- Protects a motor's open power socket from dust and knocks until the cable is plugged in. Pulled off by hand, without tools.
- Datum: the top of the socket's shroud. There the shroud has a 0.5 mm chamfer; it widens downwards by 1 degree a side to 8.95 x 15.45 mm at its foot, 9.7 mm below. Corner radius 2.2 mm.
- A metal pad surrounds the shroud from 6.7 mm below the datum.
- The longest contact ends 0.2 mm below the datum.
- Above the datum 5.3 mm are free.
- It must stay on in transport.
- 6,000 a year, one for each motor.

The cap has to hold by its own stretch and come off by hand, so it is a soft TPE moulding without a latch.

Its inside follows the shroud's 1 degree taper and is 0.2 mm smaller a side all the way, so it grips evenly from top to rim. At the rim it measures 8.4 x 14.9 mm. The skirt is 5.5 mm deep and ends 1.2 mm above the metal pad, which leaves an edge to get a fingernail under.

Walls and roof are 1.1 mm. The roof rests on the shroud's rim, so it doesn't push on the contact just below. The top edge is rounded by 2.4 mm. A rounded knob stands 2.2 mm above the roof; the whole cap rises 3.3 mm over the shroud, inside the 5.3 mm allowed.

The part in CadQuery (millimetres):

```python
"""Power cap."""

import math
import cadquery as cq

BOND = 0.05  # room for adhesive, on the diameter
POWER_BODY = (9, 15.5)
POWER_H = 9.7
SOCKET_R = 2.2
SOCKET_DRAFT = 1
CAP_WALL, CAP_GRIP, CAP_EDGE, DRIP_BLEND, SHROUD_EDGE = 1.1, 0.2, 2.4, 2, 0.5
POWER_CAP = (6.6, 7.6, 2.2)


def shrunk(size, by):
    return size[0] - 2 * by, size[1] - 2 * by


def lean(height, angle):
    return height * math.tan(math.radians(angle))


def drafted_block(size, radius, z, height, angle=SOCKET_DRAFT):
    """Of that size at z, and narrowing over height."""
    outline = cq.Sketch().rect(*size).vertices().fillet(radius).reset()
    return cq.Workplane("XY", origin=(0, 0, z)).placeSketch(outline).extrude(height, taper=angle)


def shroud(size, foot, top):
    return drafted_block(size, SOCKET_R, foot, top - foot).faces(">Z").edges().chamfer(SHROUD_EDGE)


POWER_SHROUD = shrunk(POWER_BODY, BOND / 2)

height, drip_d, drip_h = POWER_CAP
skirt = height - CAP_WALL
inner = shrunk(POWER_SHROUD, lean(POWER_H - skirt, SOCKET_DRAFT) + CAP_GRIP)

drip = (
    cq.Workplane("XZ")
    .spline(
        [(0, CAP_WALL + drip_h), (drip_d / 2 + 0.5, CAP_WALL - 0.6)],
        tangents=[(1, 0), (1, -0.9)],
    )
    .lineTo(0, CAP_WALL - 0.6)
    .close()
    .revolve(360, (0, 0), (0, 1))
)

cap = (
    drafted_block(shrunk(inner, -CAP_WALL), SOCKET_R + CAP_WALL, -skirt, height)
    .faces(">Z")
    .edges()
    .fillet(CAP_EDGE)
    .union(drip)
)
cap = (
    cap.faces(">Z")
    .edges()
    .filter(lambda e: e.BoundingBox().zmax < CAP_WALL + 0.1)
    .fillet(DRIP_BLEND)
    .cut(shroud(inner, -skirt, 0))
)

result = cap
```
